- Closes the back of a motor, carries its rear bearing and supports a circuit board.
- Datum: its joint with the motor housing, z = 0, z running back.
- Motor housing: spigot Ø39.99, 4.5 long; four M2.5 threads on Ø45 at 0° + 90° steps.
- Stator Ø38 ends at z = 4.5. Its winding, between Ø25 and Ø36, ends at z = 8.3. A Ø2.5 key pin lies at radius 19.6, 7°.
- Ball bearing 12 x 18 x 4, z = 5.5 to 9.5, free to slide, with a 15 N spring 0.8 high behind it.
- A Ø16 magnet on the shaft must pass through when the housing is drawn off.
- Five Ø1.5 live pins run back at radius 16: 246°, 270°, 294°, 332°, 352°.
- Eight M2.5 cap screws on Ø45, at 22.5° + 45° steps, go in from behind after this part is fitted.
- Board posts: M2 on Ø41 at 50°, 130°, 230°, 320°. Cover posts: M2 on Ø44 at 34°, 146°, 214°, 304°. The cover's spigot is Ø49.93 x 2.
- 2,000 needed yearly.

Most of the shape follows from what must pass through. Eight Ø4.8 holes let the Ø4.5 screw heads in from behind, so the motor can be closed before it meets the gear. Five Ø4 holes leave 1.25 mm round the live pins.

I turn it from 6061-T6 and bore the Ø40 pilot and the Ø18.01 bearing seat in one chucking. The 0.01 of play lets the bearing slide under its spring. A lip 0.7 thick backs the spring, and its Ø16.4 hole passes the magnet.

A step at z = 4.65 stops the stator from behind with 0.15 of gap, so the four screws close the housings and not the stator. Room for the winding is cut round a Ø23 boss, down to a web 1.7 thick that forms the board's deck. The deck lies 3 mm inside a Ø50 rim that takes the cover. Four curved pockets, 7 deep, remove metal from the front.

The model, in CadQuery:

```python
"""Rear housing. z = 0 is its joint with the motor housing; sizes named ..._AT count from the front face of the actuator's case, 47.5 ahead of that."""

import math
import cadquery as cq

OD = 53
RING_T = 5
GEAR_L = 20.5
MOTOR_L = 22
REAR_L = 14
GEAR_AT = RING_T
SPLINE_AT = GEAR_AT + GEAR_L
REAR_AT = SPLINE_AT + MOTOR_L
EDGE = 0.3
SEAM = 0.2
SLIP = 0.01
GAP = 0.15  # left open behind the stator, so that the screws clamp the housings and not the stator
CLEAR = {2: 2.2, 2.5: 2.7, 3: 3.2, 4: 4.2}
HEAD_SEAT_D = 4.8  # counterbore or through hole for an M2.5 head
EIGHT_TURN = 22.5  # angle of the first of the eight through holes for screw heads
CASE_PCD = 45
REAR_BEARING = (12, 18, 4)
REAR_BEARING_AT = 53
WAVE_AT = REAR_BEARING_AT + REAR_BEARING[2]
WAVE_HIGH = 0.8
STATOR_AT = 38
STACK_L = 14
STATOR_TURN = 7
STATOR_PIN_R = 19.6
STATOR_PIN_HOLE_D = 2.55
LEAD_R, PHASE_TURNS, NTC_PIN_TURNS = 16, (246, 270, 294), (332, 352)
LEAD_TURNS = PHASE_TURNS + NTC_PIN_TURNS
LEAD_WAY_D = 4
WINDING_BORE = 36.6
MOTOR_SPIGOT_D = 40
POCKET_TURN = 45
WEB_AT, DECK_AT, DECK_D, WEB_HOLE_D = 56.8, 58.5, 50, 16.4  # the hole passes over the motor's encoder magnet
STATOR_STOP_AT = STATOR_AT + STACK_L + GAP
REAR_BOSS_D, REAR_SEAT_D = 23, REAR_BEARING[1] + SLIP
REAR_POCKET_R, REAR_POCKET_W, REAR_POCKET_ARC, REAR_POCKET_DEPTH = 22.1, 6, 48, 7
REAR_SCREW_SEAT_AT = 54.5
STANDOFF_PCD = 41
STANDOFF_TURNS = (50, 130, 230, 320)
COVER_PCD = 44
PILLAR_TURNS = (34, 146, 214, 304)


def polar(r, angle):
    return r * math.cos(math.radians(angle)), r * math.sin(math.radians(angle))


def spots(pcd, turns):
    return [polar(pcd / 2, turn) for turn in turns]


def section(*corners):
    """Half section of a round piece, from corners (diameter, z)."""
    return cq.Workplane("XZ").polyline([(d / 2, z) for d, z in corners]).close()


def arc_slots(r, width, arc, middle, count=1):
    """Round-ended slots along a circle."""
    slots = cq.Workplane("XY")
    inner, outer = r - width / 2, r + width / 2
    for k in range(count):
        mid = middle + 360 * k / count
        start, end = mid - arc / 2, mid + arc / 2
        slots = (
            slots.moveTo(*polar(outer, start))
            .threePointArc(polar(outer, mid), polar(outer, end))
            .threePointArc(
                tuple(a + b for a, b in zip(polar(r, end), polar(width / 2, end + 90))),
                polar(inner, end),
            )
            .threePointArc(polar(inner, mid), polar(inner, start))
            .threePointArc(
                tuple(a + b for a, b in zip(polar(r, start), polar(width / 2, start - 90))),
                polar(outer, start),
            )
            .close()
        )
    return slots


stop, face, lip, web, deck = (at - REAR_AT for at in (STATOR_STOP_AT, REAR_BEARING_AT, WAVE_AT + WAVE_HIGH, WEB_AT, DECK_AT))

housing = section(
    (MOTOR_SPIGOT_D + 2 * EDGE, 0),
    (OD - 2 * SEAM, 0),
    (OD, SEAM),
    (OD, REAR_L - SEAM),
    (OD - 2 * SEAM, REAR_L),
    (DECK_D + 2 * EDGE, REAR_L),
    (DECK_D, REAR_L - EDGE),
    (DECK_D, deck),
    (WEB_HOLE_D, deck),
    (WEB_HOLE_D, lip),
    (REAR_SEAT_D, lip),
    (REAR_SEAT_D, face + EDGE),
    (REAR_SEAT_D + 2 * EDGE, face),
    (WINDING_BORE, face),
    (WINDING_BORE, stop),
    (MOTOR_SPIGOT_D, stop),
    (MOTOR_SPIGOT_D, EDGE),
).revolve(360, (0, 0), (0, 1))

# room for the end turns
end_turns = (
    cq.Workplane("XY", origin=(0, 0, face))
    .circle(WINDING_BORE / 2)
    .circle(REAR_BOSS_D / 2)
    .extrude(web - face)
)
pockets = arc_slots(REAR_POCKET_R, REAR_POCKET_W, REAR_POCKET_ARC, POCKET_TURN, 4).extrude(REAR_POCKET_DEPTH)
stator_pin = (
    cq.Workplane("XY")
    .pushPoints([polar(STATOR_PIN_R, STATOR_TURN)])
    .circle(STATOR_PIN_HOLE_D / 2)
    .extrude(stop)
)
housing = housing.cut(end_turns).cut(pockets).cut(stator_pin)

housing = (
    housing.copyWorkplane(cq.Workplane("XY", origin=(0, 0, deck)))
    .polarArray(CASE_PCD / 2, 0, 360, 4)
    .cboreHole(CLEAR[2.5], HEAD_SEAT_D, DECK_AT - REAR_SCREW_SEAT_AT)
    # the eight cap screws that join motor and gear go in here, so the motor is closed before it meets the gear
    .polarArray(CASE_PCD / 2, EIGHT_TURN, 360, 8)
    .hole(HEAD_SEAT_D)
    .pushPoints(spots(STANDOFF_PCD, STANDOFF_TURNS) + spots(COVER_PCD, PILLAR_TURNS))
    .hole(2)
    .pushPoints(spots(2 * LEAD_R, LEAD_TURNS))
    .hole(LEAD_WAY_D, deck - web)
)

result = housing
```
